This part holds both casters of a robotic mower under the front of its tub, and guides the movable shell. Datum: the tub's flat underside, on the middle line, level with the caster stems.

- Stems: 8 mm, upright, 111 mm either side. They turn freely and slide 7 mm, in flanged bushes 10 mm across and 7 mm long (flange 15 x 1).
- The tub's front wall stands 34 mm behind the stems. Its floor takes 4.2 mm screws at 80 mm either side, 48 back, and 48 either side, 88 back.
- Two shell guides, 10 mm across, 56 mm either side and 31 ahead, move 10 mm back, 4 forward and 3.2 sideways. Two glide plates, 138 x 36 mm and centred 25 mm ahead, travel with them, one on top of this part and one under it.
- Three springs, 28 x 12 mm, lie in a row 25 mm ahead: one across in the middle, one lengthwise 30 mm either side.
- A lift switch beside each stem, 17 mm up, on two 2.9 mm screws 14 mm apart, one behind the other, 19.5 mm inward of the stem.
- Wheels swing up to 26 mm below the datum, the arms' rods to 15 mm within 40 mm of the stem. A spacer on each stem, 14 mm across, reaches up to 4 mm below it.
- A kerb pushes one wheel back with 130 N, 72 mm below the datum; 59 N of weight acts 24 mm behind the stem.
- Wet; 30,000 a year.

The kerb's push decides the shape. With the weight, it makes 130 x 72 + 59 x 24 = 10,800 N mm at the lower bush, and two bushes with centres 11 mm apart turn that into about 1.0 and 1.1 kN. A flat plate would twist, so each stem runs in a tower 16 mm high, and two struts lead back from it at 20° and 45°, on either side of the screws. Above the plate they end at the tub's wall. Below it they become keels, up to 18 mm deep, shaped to pass over the wheel and the arm.

The plate is 3 mm thick with a 10 mm rim and 2.2 mm ribs. Slots of 16.5 x 24 mm give the shell guides their travel and end it lengthwise. Windows hold the springs and let each follow the shell across its own length.

PA6-GF30 is stiff enough for this and moulds the ribs, slots and switch posts in one shot. The towers are cored from both ends and reamed through, which lines up the two bushes.

The model, in CadQuery:

```python
"""Front beam. The origin lies on the ground under the drive axle, -y points ahead and z up; the brief's datum is at (0, -386, 118)."""

import math
import cadquery as cq

WALL = 3  # of the plate and the struts
THIN = 2.5  # of the rim
DRAFT = math.tan(math.radians(1))
SMALL_PILOT = 2.3
SMALL_BOSS = 6.4
CLEAR = 4.6
BUMP, BUMP_BACK, BUMP_TURN = 10, 4, 0.4  # the shell's travel when it is struck at the nose and at the tail, and its swing about the rear glides
GLIDE_STEM = 10
CENTRING_Y, CENTRING_SEATS = -411, [(30, 90), (-30, 90), (0, 0)]  # x and direction: two springs centre it along, one across
CENTRING, CENTRING_D = 28, 12
TUB_RIM = 186
TUB_FRONT_FLOOR = 118
TUB_NOSE = -352
BEAM_SCREWS = [(80, -338), (48, -298)]  # the beam carries the casters and the front glides
BEAM_PLAN = [(80, -438, 14), (126, -398, 14), (126, -368, 10), (94, -326, 12), (60, -288, 12)]
BEAM_SPINE = -380  # its cross ribs stand behind the glide plates' travel
BEAM_STRUTS = [(20, 0, 66), (45, 2, 130)]  # two run back from each caster's tower, on either side of the screws: angle, inward offset, end of the keel
STRUT_START, STRUT_KEEL = 9, [(29, 106, 16), (44, 97, 6), (54, 97, 6)]  # distance from the stem, height, radius: the keel clears the spacer and the arm's swing
FRONT_GLIDE, REAR_GLIDE = (56, -417, TUB_FRONT_FLOOR), (113, 40, TUB_RIM + WALL)  # and the face that each slides on
SWITCH, SWITCH_HOLES = (23, 14, 6), 14  # Hall switches. Each conducts only while its magnet is in the mowing position
GRIP, REAM_STOCK = 0.03, 0.7  # a reamed seat's hold on its bearing, and what the mould leaves in it
CASTER_X = 111
CASTER_Y = -386
STEM_BUSH = (10, 7, 15)
STEM_TOWER = 131
CASTER_DROP, STEM_MAGNET = 7, (15, 3)  # each caster drops so far when the nose is lifted, and its magnet leaves the switch
STEM_MAGNET_Z = STEM_TOWER + 1 + CASTER_DROP
LIFT_SWITCHES = [
    cq.Location((side * (CASTER_X - STEM_MAGNET[0] / 2 - 1.5), CASTER_Y, STEM_MAGNET_Z - 4), (0, 0, 1), 90 - 90 * side)
    for side in (1, -1)
]


def outline(z, grow=0.0):
    """The beam's rounded outline at height z, grown all round by grow."""
    corners = BEAM_PLAN + [(-x, y, radius) for x, y, radius in reversed(BEAM_PLAN)]
    spots = [cq.Vector(x, y, 0) for x, y, _ in corners]
    ends = []
    for k, here in enumerate(spots):
        come = (here - spots[k - 1]).normalized()
        go = (spots[(k + 1) % len(spots)] - here).normalized()
        here = here + cq.Vector(come.y + go.y, -come.x - go.x, 0) * (grow / (1 + come.dot(go)))
        reach = (corners[k][2] + grow) * math.tan(come.getAngle(go) / 2)
        ends.append((here - come * reach, here + go * reach))
    path = cq.Workplane("XY", origin=(0, 0, z)).moveTo(ends[-1][1].x, ends[-1][1].y)
    for arrive, leave in ends:
        path = path.lineTo(arrive.x, arrive.y).tangentArcPoint((leave.x, leave.y), relative=False)
    return path.wire()


def tiers(*levels):
    """A loft of the beam's outline through levels (z, grow)."""
    return cq.Workplane(obj=cq.Solid.makeLoft([outline(z, grow).val() for z, grow in levels], True))


def pairs(*spots):
    return [(side * x, y) for x, y in spots for side in (1, -1)]


def drafted(width, length, x, y, root, tip, draft=DRAFT):
    """A rectangular rib drawn from root to tip, narrowing by the draft."""
    slope = 2 * abs(tip - root) * draft
    return (
        cq.Workplane("XY", origin=(x, y, root))
        .rect(width, length)
        .workplane(offset=tip - root)
        .rect(width - slope, length - slope)
        .loft(ruled=True)
    )


def window(width, length, radius, x, y, z0, z1):
    return cq.Workplane("XY", origin=(x, y, z0)).rect(width, length).extrude(z1 - z0).edges("|Z").fillet(radius)


def turned(profile, x, y):
    """The outline (r, z) revolved about the upright through x, y."""
    return cq.Workplane("XZ", origin=(x, y, 0)).polyline(profile).close().revolve(360, (0, 0, 0), (0, 1, 0))


def peg(x, y, d, root, tip):
    """A round boss, d across at its tip."""
    return turned([(0, root), (d / 2 + abs(tip - root) * DRAFT, root), (d / 2, tip), (0, tip)], x, y)


def pilot(x, y, d, mouth, floor):
    """A cored hole for a thread-forming screw, with its lead-in."""
    way = math.copysign(1, floor - mouth)
    return turned([
        (0, mouth - way), (d / 2 + 0.5, mouth - way), (d / 2 + 0.5, mouth), (d / 2 + 0.04, mouth + way * 0.6),
        (d / 2 + 0.04 - abs(floor - mouth) * DRAFT * 0.55, floor), (0, floor),
    ], x, y)


def beam_strut(side, angle, offset, end):
    """A gusset on the beam as far as the tub's wall, and under it a keel that runs out into the rim."""
    root, ribs = TUB_FRONT_FLOOR - WALL + 1, TUB_FRONT_FLOOR - WALL - 7
    reach = (TUB_NOSE - 2 - CASTER_Y) / math.cos(math.radians(angle))
    gusset = (
        cq.Workplane("YZ")
        .polyline([(6.5, root), (reach, root), (reach, root + 3), (16, STEM_TOWER - 1), (6.5, STEM_TOWER - 1)])
        .close()
        .extrude(WALL, both=True)
        .intersect(drafted(WALL, 3 * end, 0, 0, root, STEM_TOWER, DRAFT * 0.6))
    )
    keel = (
        cq.Workplane("YZ")
        .polyline([(STRUT_START, root), (STRUT_START, STRUT_KEEL[0][1])] + [(y, z) for y, z, _ in STRUT_KEEL]
            + [(end, ribs), (end + 15, ribs), (end + 15, root)])
        .close()
        .extrude(WALL, both=True)
    )
    for y, z, radius in STRUT_KEEL:
        keel = keel.edges(cq.selectors.NearestToPointSelector((0, y, z))).fillet(radius)
    keel = keel.intersect(drafted(WALL, 3 * end, 0, 0, root, STRUT_KEEL[-1][1] - 1, DRAFT * 0.6))
    return [
        half.translate((-side * offset, 0, 0))
        .rotate((0, 0, 0), (0, 0, 1), side * angle)
        .translate((side * CASTER_X, CASTER_Y, 0))
        .intersect(outline(90, -1).extrude(50))
        for half in (gusset, keel)
    ]


def switch_screws(at):
    return [(at * cq.Location((-SWITCH[1] * 0.75, side * SWITCH_HOLES / 2, 0))).toTuple()[0] for side in (1, -1)]


low, (glide_x, glide_y, _) = TUB_FRONT_FLOOR - WALL, FRONT_GLIDE
seat = (STEM_BUSH[0] - REAM_STOCK) / 2  # the radius of the bearing's seat as the mould leaves it
across, shift = (REAR_GLIDE[1] - glide_y) * math.sin(math.radians(BUMP_TURN)), (BUMP - BUMP_BACK) / 2
posts = [post for at in LIFT_SWITCHES for post in switch_screws(at)]

beam = tiers((TUB_FRONT_FLOOR, 0), (low - 7, -10 * DRAFT))
beam = beam.cut(tiers((low - 8, -THIN), (low, -THIN - 0.3)))

ribs = [(2.2, 92, x, BEAM_SPINE + 45) for x in (28, -28)] + [(196, 2.2, 0, -352), (2 * CASTER_X - 18, 2.2, 0, BEAM_SPINE)]
for rib in ribs:
    beam = beam.union(drafted(*rib, low + 1, low - 7))
beam = beam.union(drafted(2 * CASTER_X - 8, 2.6, 0, BEAM_SPINE, TUB_FRONT_FLOOR - 1, STEM_TOWER - 1))

# the casters' towers with their struts, and posts for the lift switches
for x, y, z in posts:
    beam = beam.union(peg(x, y, SMALL_BOSS, low + 1, z))
for side in (1, -1):
    beam = beam.union(peg(side * CASTER_X, CASTER_Y, STEM_BUSH[2] + 1.6, low + 1, STEM_TOWER))
    for strut in BEAM_STRUTS:
        for half in beam_strut(side, *strut):
            beam = beam.union(half)
for x, y in pairs((CASTER_X, CASTER_Y)):
    beam = beam.cut(turned([
        (0, low - 1), (seat + 0.8, low - 1), (seat + 0.8, low), (seat - 0.1, low + 0.9), (seat - 0.1, TUB_FRONT_FLOOR),
        (seat + 0.05, STEM_TOWER - 0.8), (seat + 0.8, STEM_TOWER), (0, STEM_TOWER),
    ], x, y))
    beam = beam.cut(
        cq.Workplane("XY", origin=(x, y, low - 1)).circle((STEM_BUSH[0] - GRIP) / 2).extrude(STEM_TOWER + 2 - low)
    )

# holes, slots for the glides, and windows in which each spring can follow the shell across its own length
beam = beam.cut(
    cq.Workplane("XY", origin=(0, 0, low - 1)).pushPoints(pairs(*BEAM_SCREWS)).circle(CLEAR / 2).extrude(5)
)
for x, y, z in posts:
    beam = beam.cut(pilot(x, y, SMALL_PILOT, z, TUB_FRONT_FLOOR))
for x in (glide_x, -glide_x):
    beam = beam.cut(window(
        GLIDE_STEM + 2 * (across + 0.05), GLIDE_STEM + BUMP + BUMP_BACK + 2 * 0.05, GLIDE_STEM / 2,
        x, glide_y + shift, 100, 200,
    ))
for x, turn in CENTRING_SEATS:
    if turn:
        spring = window(CENTRING_D + 0.6 + 2 * across, CENTRING, 0.5, x, CENTRING_Y, low - 1, low + 4)
    else:
        spring = window(CENTRING, CENTRING_D + 0.6 + BUMP + BUMP_BACK, 0.5, x, CENTRING_Y + shift, low - 1, low + 4)
    beam = beam.cut(spring)

result = beam
```
